The motor pod of our drone sits on the end of a carbon arm tube, 40 mm outside and 1.5 mm thick. The pod has the lower half of the seat; you're designing the upper half, 400 a year.

Take the tube's end as zero, inboard positive, heights from the tube's axis. The pod's half-round seat runs from 0 to 40 mm, and its top face lies 0.5 mm below the axis. It has tapped M4 holes at 24 and 34 mm, 25.5 mm to each side. The motor's housing begins at -12 and must not be touched.

The rotor lifts up to 147 N at -58. The grip must not depend on the tube's tolerance, and M4 screws there get 1.2 N m. Rain shouldn't fall into the open end of the tube.

Thrust bends the seat with 147 × 0.078 = 11.5 N m about the middle of the grip. Even if only 20 mm of length resisted it, that is 570 N. Four M4 screws at 1.2 N m give about 1,500 N each, 6,000 together, so the tube stays tight.

To make sure that this force reaches the tube, the lugs' undersides lie 0.5 mm above the axis. A 1 mm gap to the pod stays open, and the screws, not the tube's diameter, set the grip.

I mill it from 6061: a half shell 45 mm across with a 40 mm bore, so 2.5 mm of wall, and lugs 5 mm thick out to 30 mm each side. A 7.5 mm fillet leads the load from lug to shell. The cap runs 10.5 mm past the tube's end, short of the motor, and there a 3 mm end wall keeps rain off the opening. It is anodised black.

The part in CadQuery (millimetres):

```python
"""Pod cap. x runs outward from the motor's axis: the tube's end lies at x = -58, and inboard is -x. z is the height from the tube's axis."""

import math
import cadquery as cq

ARM_D = 40
POD_TOP = -0.5
NECK_END = -98
NECK_HALF = 30
POD_CAP_END = -47.5
POD_CAP_D = 45
POD_CAP_LUG = 5.5
POD_CAP_BLEND = 7.5
POD_CAP_WELL_D = 7.5
POD_CAP_JOINT = POD_TOP + 1
POD_CAP_SCREWS = [(x, y) for x in (-92, -82) for y in (-25.5, 25.5)]
WALL = 3
CLEARANCE = {3: 3.4, 4: 4.5, 5: 5.5, 6: 6.6}


def pod_cap_section():
    # The blend's centre, and the point where it meets the round
    blend_z = POD_CAP_LUG + POD_CAP_BLEND
    reach = POD_CAP_D / 2 + POD_CAP_BLEND
    blend_y = math.sqrt(reach**2 - blend_z**2)
    meet_y = blend_y * POD_CAP_D / 2 / reach
    meet_z = blend_z * POD_CAP_D / 2 / reach
    return (
        cq.Workplane("YZ", origin=(NECK_END, 0, 0))
        .moveTo(-NECK_HALF, POD_CAP_JOINT)
        .lineTo(NECK_HALF, POD_CAP_JOINT)
        .lineTo(NECK_HALF, POD_CAP_LUG)
        .lineTo(blend_y, POD_CAP_LUG)
        .tangentArcPoint((meet_y, meet_z), relative=False)
        .threePointArc((0, POD_CAP_D / 2), (-meet_y, meet_z))
        .tangentArcPoint((-blend_y, POD_CAP_LUG), relative=False)
        .lineTo(-NECK_HALF, POD_CAP_LUG)
        .close()
    )


def screw_bores(z, d):
    return (
        cq.Workplane("XY", origin=(0, 0, z))
        .pushPoints(POD_CAP_SCREWS)
        .circle(d / 2)
        .extrude(POD_CAP_D)
    )


tube = (
    cq.Workplane("YZ", origin=(NECK_END, 0, 0))
    .circle(ARM_D / 2)
    .extrude(POD_CAP_END - NECK_END - WALL)
)

result = (
    pod_cap_section()
    .extrude(POD_CAP_END - NECK_END)
    .cut(tube)
    .cut(screw_bores(POD_CAP_JOINT, CLEARANCE[4]))
    .cut(screw_bores(POD_CAP_LUG, POD_CAP_WELL_D))
)
```
